This is the visible top of a robotic lawn mower; it keeps sun and rain off the case below. Positions in mm: x aft from the drive axle, y from the middle, z from the lawn.
- Rests on level pads of the case at (−165, ±56, 206) and (26, ±56, 193).
- Held at the tail by two 2.9 mm tapping screws from below, against lugs at (63, ±30, 170).
- Held in front by two 4 mm pegs that point outward at x −226, z 170, and end at y ±110.
- A keypad of 110 × 80, corner radius 6, comes through the top, centred at x −52.
- The case's dome below peaks at z 210 near x −123.
- The case's ledge, about 107 to each side, must stay bare for the hands round x −150.
- The ledge's top rises evenly from z 154 at x −238 to z 163 at x 59; the cover's lower edge must not touch it.
- Under the cover's front, the bumper's nose reaches up to z 165 and back to x −275, and slides 6 aft when it is pushed; it must stay free.
- Nothing may stand higher than z 250.
- Years of sun, rain and hosing; the dealer wants a coloured, glossy finish. Yearly need: 4,000.

Sunlight decides the material: ASA keeps its toughness outdoors and takes paint well. Injection moulding gives the curved roof, the feet and the screw bosses in one piece with a 3 mm wall, where a formed sheet would need them glued on.

Four posts reach down to the pads, so the height doesn't depend on the long lower edge. Each front corner has a slot 16 mm long and 4.4 mm high. It holds its 4 mm peg in height but leaves it free fore and aft, so only the two tail screws fix the length, and the cover can expand in the sun. The slots need two small slides in the mould.

The opening leaves 0.5 mm at each side of the keypad. Between x −184 and −112 the sides are drawn in to 82 mm from the middle, which leaves about 25 mm of ledge bare for each hand. All walls lean by 3 degrees or more, so the polished mould lets go without marks.

CAD program (CadQuery, mm):

```python
"""Cover."""

import math
import cadquery as cq

SKIN = 3.0  # wall
COVER_PLAN = [(-304, 0, 60), (-294, 33, 14), (-284, 46, 14), (-262, 110, 12), (-195, 113, 10), (-184, 82, 14), (-112, 81, 22), (-79, 118, 14), (69, 117, 12), (74, 0, 300)]
COVER_LEAN = [4, 4, 4, 6, 16, 5, 11, 5, 3]  # degrees, wall by wall
COVER_FOOT_Z, COVER_EDGE_R = 150, 6
COVER_ROWS = [
    (-312, 29, 171, 168, 164, 163, 159, 155, 148),
    (-290, 30, 185, 182, 177, 176, 172, 168, 161),
    (-264, 32, 197, 195, 186, 187, 183, 180, 173),
    (-232, 35, 208, 206, 197, 199, 195, 192, 185),
    (-200, 38, 215, 214, 207, 211, 206, 201, 193),
    (-167, 40, 220, 219, 215, 221, 216, 209, 198),
    (-134, 41, 222, 221, 220, 226, 221, 214, 201),
    (-101, 41, 221, 221, 220, 226, 222, 215, 202),
    (-68, 41, 218, 218, 217, 224, 220, 213, 200),
    (-34, 41, 213, 213, 213, 220, 216, 209, 196),
    (0, 41, 208, 208, 208, 214, 210, 203, 191),
    (38, 41, 200, 200, 200, 206, 202, 196, 185),
    (80, 41, 188, 188, 188, 194, 191, 185, 175),
]
COVER_HEM = [(-340, 173), (-260, 173), (-236, 155.5), (-197, 156), (-186, 159.5), (-110, 161.5), (-80, 159.5), (110, 165)]  # x, z of the lower edge
COVER_SLOT_X, COVER_SLOT_Z, COVER_SLOT = -226, 170, (16, 4.4)
COVER_RESTS = [(-165, 56, 206), (26, 56, 193)]  # x, y, height of the seat
COVER_SCREW = (63, 30, 170)
COVER_DIMPLES, COVER_DIMPLE_X, COVER_DIMPLE_Z = (-26, -13, 0, 13, 26), 17, 204.6
PANEL_X = -52
PANEL_L = 110
PANEL_W = 80
PANEL_R = 6
PILOT = {2.2: 1.75, 2.9: 2.3, 3.5: 2.8}  # cored holes for the tapping screws


def tan(degrees):
    return math.tan(math.radians(degrees))


def whole(half):
    """A half plan and its mirror image as one clockwise ring of corners."""
    return [*half, *[(x, -y, r) for x, y, r in reversed(half) if y]]


def outline(ring, z=0.0, inset=0.0, lean=None):
    """The rounded outline of a clockwise ring at height z, moved in by inset, and each side further by its lean."""
    count = len(ring)
    spots = [cq.Vector(x, y, z) for x, y, _ in ring]
    ways = [(spots[(k + 1) % count] - spots[k]).normalized() for k in range(count)]
    moves = [inset + (lean[k] if lean else 0) for k in range(count)]
    corners = []
    for k in range(count):
        a, b = ways[k - 1], ways[k]
        turn = a.cross(b).z
        spot = spots[k] + (a * moves[k] - b * moves[k - 1]) * (1 / turn)
        radius = max(ring[k][2] + math.copysign(1, turn) * inset, 0.5)
        reach = radius * math.tan(a.getAngle(b) / 2)
        middle = spot + (b - a).normalized() * (math.hypot(radius, reach) - radius)
        corners.append((spot - a * reach, middle, spot + b * reach))
    edges = []
    for k in range(count):
        edges += [cq.Edge.makeThreePointArc(*corners[k]), cq.Edge.makeLine(corners[k][2], corners[(k + 1) % count][0])]
    return cq.Wire.assembleEdges(edges)


def roof_curve(net):
    """The clamped, uniform cubic spline with the control points net, drawn through its knots."""
    knots = [
        net[0],
        net[1] * (1 / 4) + net[2] * (7 / 12) + net[3] * (1 / 6),
        *[(a + b * 4 + c) * (1 / 6) for a, b, c in zip(net[2:-2], net[3:-2], net[4:-2])],
        net[-2] * (1 / 4) + net[-3] * (7 / 12) + net[-4] * (1 / 6),
        net[-1],
    ]
    tangents = [(net[1] - net[0]) * 3, (net[-1] - net[-2]) * 3]
    return cq.Edge.makeSpline(knots, tangents=tangents, parameters=[float(k) for k in range(len(knots))], scale=False)


def cover_section(row, drop):
    """The cover's roof across one row, lowered by drop, and closed underneath."""
    x, half, crown, edge, valley, shoulder, z80, z100, z135 = row
    side = [(half / 2, (3 * crown + edge) / 4), (half - 7, edge + (crown - edge) / 5), (half - 3, edge), (half + 2, valley), (half + 6, valley), (half + 12, shoulder), (half + 19, shoulder), (80, z80), (100, z100), (118, (z100 + z135) / 2 + 0.5), (135, z135)]
    net = [cq.Vector(x, y, z - drop) for y, z in [*[(-y, z) for y, z in reversed(side)], (0, crown), *side]]
    corners = [net[-1], cq.Vector(x, 135, 100), cq.Vector(x, -135, 100), net[0]]
    return cq.Wire.assembleEdges([roof_curve(net), *(cq.Edge.makeLine(a, b) for a, b in zip(corners, corners[1:]))])


def cover_body(inset):
    """The cover as a solid, inset under its outer face."""
    ring, leans = whole(COVER_PLAN), COVER_LEAN + COVER_LEAN[::-1]
    walls = cq.Solid.makeLoft([outline(ring, z, inset, [(z - COVER_FOOT_Z) * tan(a) for a in leans]) for z in (COVER_FOOT_Z - inset, 235)], True)
    roof = cq.Solid.makeLoft([cover_section(row, 1.06 * inset) for row in COVER_ROWS])
    return (
        cq.Workplane(obj=walls)
        .intersect(cq.Workplane(obj=roof))
        .solids()
        .faces()
        .sort(lambda face: min(v.Z for v in face.Vertices()))
        .last()  # the roof
        .edges()
        .fillet(COVER_EDGE_R - inset)
    )


def peg(at, d, length, draft):
    """A round boss or core pin of diameter d that rises from the point at and narrows by draft."""
    return cq.Workplane(obj=cq.Solid.makeCone(d / 2, d / 2 - length * tan(draft), length, cq.Vector(*at), cq.Vector(0, 0, 1)))


def boss(at, height, screw, depth):
    """A boss whose face is at the point at and looks down, with the hole for its tapping screw."""
    return peg(at, 2 * screw + 0.2, height, -1).cut(peg(at, PILOT[screw], depth, 0.5))


# What lies under the cover's lower edge.
hem_block = (
    cq.Workplane("XZ")
    .polyline([*COVER_HEM, (COVER_HEM[-1][0], 90), (COVER_HEM[0][0], 90)])
    .close()
    .extrude(170, both=True)
)

panel = (
    cq.Workplane("XY", origin=(PANEL_X, 0, 190))
    .rect(PANEL_L + 1, PANEL_W + 1)
    .extrude(45)
    .edges("|Z")
    .fillet(PANEL_R + 0.5)
)

# The slot in each front corner, and the shallow recess under it.
slot = (
    cq.Workplane("XZ", origin=(COVER_SLOT_X, -100, COVER_SLOT_Z))
    .rect(*COVER_SLOT)
    .extrude(20)
    .edges("|Y")
    .fillet(2)
)
recess_ring = [(-11, -22, 3), (-11, 5, 3), (11, 5, 3), (11, -22, 3)]
recess_plane = cq.Plane(origin=(COVER_SLOT_X, -108.6, COVER_SLOT_Z), xDir=(1, 0, 0), normal=(0, -1, 0.07))
recess = cq.Workplane(
    obj=cq.Solid.makeLoft([outline(recess_ring, z, -z * tan(30)) for z in (0, 10)], True).moved(cq.Location(recess_plane))
)

result = cover_body(0).cut(cover_body(SKIN)).cut(hem_block).cut(panel)
for tool in (slot, recess):
    result = result.cut(tool).cut(tool.mirror("XZ"))

for y in COVER_DIMPLES:
    scoop = cq.Solid.makeTorus(70, 6, cq.Vector(COVER_DIMPLE_X + 15.5, y, COVER_DIMPLE_Z + 73.4), cq.Vector(0, -1, 0))
    result = result.cut(cq.Workplane(obj=scoop))

# four posts that rest on the case's pads, and two bosses for the screws under the tail
for at, length in zip([*COVER_RESTS, COVER_SCREW], (13.4, 13.6, 19.9)):
    post = boss(at, length, 2.9, 11)
    result = result.union(post).union(post.mirror("XZ"))
```
